Behind a bench machine, an electrical cabinet rests on two horizontal beams. Each beam needs a support under its free end.

- The beam's underside is 70 mm above the bench.
- The beam is 60 mm wide. Its underside has two slots for M6 nuts, 15 mm either side of its centreline; the support hangs from one of them.
- The slot is 9 mm deep, and the nut's thread ends 7.2 mm in.
- The support's centre is 25 mm from the beam's end. It shouldn't show beyond the beam's side or end.
- Standing load about 50 N.
- Nothing metal but the support itself may touch the bench.
- 120 a year.

At 50 N the load sets nothing; the beam's edges and the screw do. I take 25 x 30 mm aluminium bar, sawn to 70 mm. Centred on a slot 15 mm from the beam's middle, its 25 mm width ends 2.5 mm inside the beam's side. Its 30 mm depth ends 10 mm short of the beam's end.

One M6 screw from below holds it. A counterbore 11 mm wide and 27 mm deep leaves 43 mm of metal under the head, so a standard 50 mm screw reaches 7 mm into the slot. That fills the nut and stops 2 mm short of the slot's floor. The head sits more than 20 mm above the bench.

Sawing, one stepped hole and lightly rounded edges are all the work it needs.

CAD program (build123d, mm):

```python
"""Rear leg."""

import math
from collections import namedtuple
from build123d import *

PX = (1, 0, 0)
PY = (0, 1, 0)
UP = (0, 0, 1)
RAIL_W = 30
RAIL_H = 60
LEG_W = 25
LEG_H = 40
RAIL_TOP = LEG_H + RAIL_H
PITCH = {3: 0.5, 4: 0.7, 5: 0.8, 6: 1, 8: 1.25, 30: 2}
CLEARANCE = {3: 3.4, 4: 4.5, 5: 5.5, 6: 6.6, 8: 9}
HEAD_SEAT = {4: 8, 5: 9.5, 6: 11, 8: 14}
POINT = math.tan(math.radians(31))
Holes = namedtuple("Holes", "places way d depth thread blind sink seat seat_d ream", defaults=(0, False, 0, 0, 0, False))


def pilot(h):
    """The diameter and depth that a hole is drilled to."""
    return (round(h.d) - 0.2, h.depth + 1) if h.ream else (h.d, h.depth + 3 * PITCH.get(h.thread, 0))


def clearance(m, places, way, depth, sunk=False, seat=0):
    """Holes for screws to pass; countersunk for ISO 10642, or counterbored so deep."""
    return Holes(places, way, CLEARANCE[m], depth, sink=2.24 * m * sunk, seat=seat, seat_d=HEAD_SEAT[m] if seat else 0)


def facing(point, way, along=None):
    """A place whose z axis points that way."""
    return Plane(point, x_dir=along or (PY if abs(way[0]) == 1 else PX), z_dir=way).location


def turned(*steps):
    """The half section of a round piece, as (diameter, z) corners."""
    with BuildSketch(Plane.XZ) as section:
        with BuildLine():
            Polyline([(d / 2, z) for d, z in steps], close=True)
        make_face()
    return section.sketch


def hole_tool(h):
    d = h.thread or h.d
    mouth = [(h.sink, 0), (d, (h.sink - d) / 2)] if h.sink else [(h.seat_d, 0), (h.seat_d, h.seat), (d, h.seat)] if h.seat else [(d, 0)]
    core, drilled = pilot(h)
    floor = [(core, h.depth), (core, drilled), (0, drilled + core / 2 * POINT)] if h.blind else [(0, h.depth)]
    with BuildPart() as tool:
        revolve(turned((0, 0), *mouth, (d, h.depth), *floor), Axis.Z)
    return tool.part


def drill(*groups):
    """Cuts these holes in the piece that is being built."""
    for h in groups:
        tool = hole_tool(h)
        with Locations([facing(p, h.way) for p in h.places]):
            add(tool, mode=Mode.SUBTRACT)


REAR_LEG_H = RAIL_TOP - RAIL_W
LEG_SEAT = {LEG_H: 22, REAR_LEG_H: 27}


def leg_holes(height):
    return [clearance(6, [(0, 0, 0)], UP, height, seat=LEG_SEAT[height])]


height = REAR_LEG_H

with BuildPart() as leg:
    with BuildSketch():
        RectangleRounded(LEG_W, RAIL_W, 1)
    extrude(amount=height)
    drill(*leg_holes(height))

result = leg.part
```
